Between the drive and the battery of a self-balancing foot unit stands a partition that also ties the frame's two side plates together; 10 are needed a year, and the heel may bring 1,000 N on to it through the deck. From the middle of the wheel axle, with x aft, y right and z up, the side plates are 10 thick, centred on y -26 and 26, and end at x 91 with M4 threads at z 30 and 85; the walls' inner faces are at y -73 and 73, the deck's underside is at z 91, and the floor's top is at z 12, with M3 screws coming up at x 93, y -36 and 36. A circuit board's M3 standoffs sit on the rear face at x 96, at y -42 and 66, z 42.5 and 85.5, leads pass in 12 mm grommets for a 3 mm panel at y -57, z 61 and y -64, z 81, and a flat ribbon crosses the top edge at y 10.

I mill it from 6061-T6, 6 mm thick, because the floor's M3 screws need a thread in the bottom edge with 1.5 mm of metal on each side. It is 145.5 wide, which leaves 0.25 mm to each wall, and fills the height from floor to deck, so the deck rests on its top edge.

Two grooves, 1 deep and 10.1 wide, take the ends of the side plates and hold them at their spacing. Four M4 screws from behind clamp them; 1,000 N is 250 N a screw.

The left end is thinned to 3 mm for the grommets. Their holes are open to the side by an 11 mm slot, so a lead with its plug already fitted slips in with the grommet on it. A shallow round notch, 2.5 deep, lets the ribbon pass under the deck without being pinched. The grooves and the thinned end are cut from the front in one set-up.

The model, in build123d:

```python
"""Bulkhead. Closes the battery bay; the carriers' ends sit in its two grooves."""

import math
from build123d import *

SIDES = (-1, 1)
AFT = (1, 0, 0)
RIGHT = (0, 1, 0)
DOWN = (0, 0, -1)
PITCH = {3: 0.5, 4: 0.7, 5: 0.8, 6: 1.0, 10: 1.5}  # ISO metric coarse
CLEAR = {3: 3.4, 4: 4.5, 5: 5.5, 6: 6.6}  # ISO 273 medium
TAIL_X = 182
BOX_W = 150
DECK_Z = 95
DECK_T = 4
SKIRT_T = 2
SKIRT_Z = 10
CEILING, WALL_Y = DECK_Z - DECK_T, BOX_W / 2 - SKIRT_T
CARRIER_Y = 21
CARRIER_T = 10
BULKHEAD_X, BULKHEAD_T, BULKHEAD_WEB, BULKHEAD_WEB_Y, DADO = 90, 6, 3, -48, 1
BULKHEAD_SCREW_Z = (30, 85)
RIBBON_Y, RIBBON_NOTCH_R, RIBBON_NOTCH_DEPTH = 10, 8, 2.5  # the ball sensor's flat lead passes over the bulkhead
BULKHEAD_REAR = BULKHEAD_X + BULKHEAD_T
REAR_T = 10
FLOOR_T = 2
FLOOR_SCREW_Y = 36
FLOOR_TOP, INNER_W = SKIRT_Z + FLOOR_T, 2 * WALL_Y - 0.5
BELT_PITCH = 5
BELT_TEETH = 65
AXLE_TEETH = 40
MOTOR_TEETH = 20
BELT_ANGLE = 45
MOTOR_LEAD = 81
GEARHEAD_Y = 24
AXLE_R, MOTOR_R = (teeth * BELT_PITCH / math.tau for teeth in (AXLE_TEETH, MOTOR_TEETH))
BELT_FREE = BELT_TEETH * BELT_PITCH - math.pi * (AXLE_R + MOTOR_R)
CENTRES = (BELT_FREE + math.sqrt(BELT_FREE**2 - 8 * (AXLE_R - MOTOR_R) ** 2)) / 4
MOTOR_Z = CENTRES * math.sin(math.radians(BELT_ANGLE))
BOARD_MARGIN = 4
STANDOFF_L = 6
DRIVE_BOARD, DRIVE_BOARD_AT = (116, 51), (12, 64)
GROMMET_HOLE = 12
GROMMET_AT = ((GEARHEAD_Y - MOTOR_LEAD, MOTOR_Z), (-64, 81))


def at(point, way, x_dir=None):
    """A place whose z points the given way: out of the work, for a screw."""
    return Location(Plane(origin=point, x_dir=x_dir, z_dir=way))


def corners(size):
    return [(x * (size[0] / 2 - BOARD_MARGIN), y * (size[1] / 2 - BOARD_MARGIN)) for x in SIDES for y in SIDES]


DRIVE_PCB = at((BULKHEAD_REAR + STANDOFF_L, *DRIVE_BOARD_AT), AFT, RIGHT)
TAIL_MID = TAIL_X - REAR_T / 2
CARRIER_MID = CARRIER_Y + CARRIER_T / 2
BULKHEAD_SCREWS = [at((BULKHEAD_REAR, s * CARRIER_MID, z), AFT) for s in SIDES for z in BULKHEAD_SCREW_Z]
FLOOR_SCREWS = [at((x, s * FLOOR_SCREW_Y, SKIRT_Z), DOWN) for x in (BULKHEAD_X + BULKHEAD_T / 2, TAIL_MID) for s in SIDES]
DRIVE_STANDOFFS = [DRIVE_PCB * Pos(x, y, -STANDOFF_L) for x, y in corners(DRIVE_BOARD)]


def holes(places, d, depth, start=0):
    """Plain holes that begin start below each place."""
    with Locations(*[place * Pos(0, 0, -start - depth / 2) for place in places]):
        Cylinder(d / 2, depth, mode=Mode.SUBTRACT)


def tapped(places, d, depth, start=0):
    """Blind threads, drilled three pitches deeper than they are tapped."""
    holes(places, d, depth, start)
    holes(places, d - PITCH[d], depth + 3 * PITCH[d], start)


height = CEILING - FLOOR_TOP
with BuildPart() as bulkhead:
    with Locations((BULKHEAD_X, 0, FLOOR_TOP)):
        Box(BULKHEAD_T, INNER_W, height, align=(Align.MIN, Align.CENTER, Align.MIN))
    with Locations(*[(BULKHEAD_X, s * CARRIER_MID, FLOOR_TOP) for s in SIDES]):
        Box(DADO, CARRIER_T + 0.1, height, align=(Align.MIN, Align.CENTER, Align.MIN), mode=Mode.SUBTRACT)
    with Locations((BULKHEAD_X, BULKHEAD_WEB_Y, FLOOR_TOP)):  # thin enough for the grommets
        Box(BULKHEAD_T - BULKHEAD_WEB, WALL_Y, height, align=(Align.MIN, Align.MAX, Align.MIN), mode=Mode.SUBTRACT)
    with BuildSketch(Plane.YZ.offset(BULKHEAD_X)):  # a lead slips in from the side, with its grommet on it
        with Locations(*GROMMET_AT):
            Circle(GROMMET_HOLE / 2)
            Rectangle(WALL_Y, GROMMET_HOLE - 1, align=(Align.MAX, Align.CENTER))
    extrude(amount=BULKHEAD_T, mode=Mode.SUBTRACT)
    holes([at((BULKHEAD_REAR, RIBBON_Y, CEILING + RIBBON_NOTCH_R - RIBBON_NOTCH_DEPTH), AFT)], 2 * RIBBON_NOTCH_R, BULKHEAD_T)
    holes(BULKHEAD_SCREWS, CLEAR[4], BULKHEAD_T)
    holes(DRIVE_STANDOFFS, 3, BULKHEAD_T)
    tapped(FLOOR_SCREWS[:2], 3, 7, FLOOR_T)

result = bulkhead.part
```
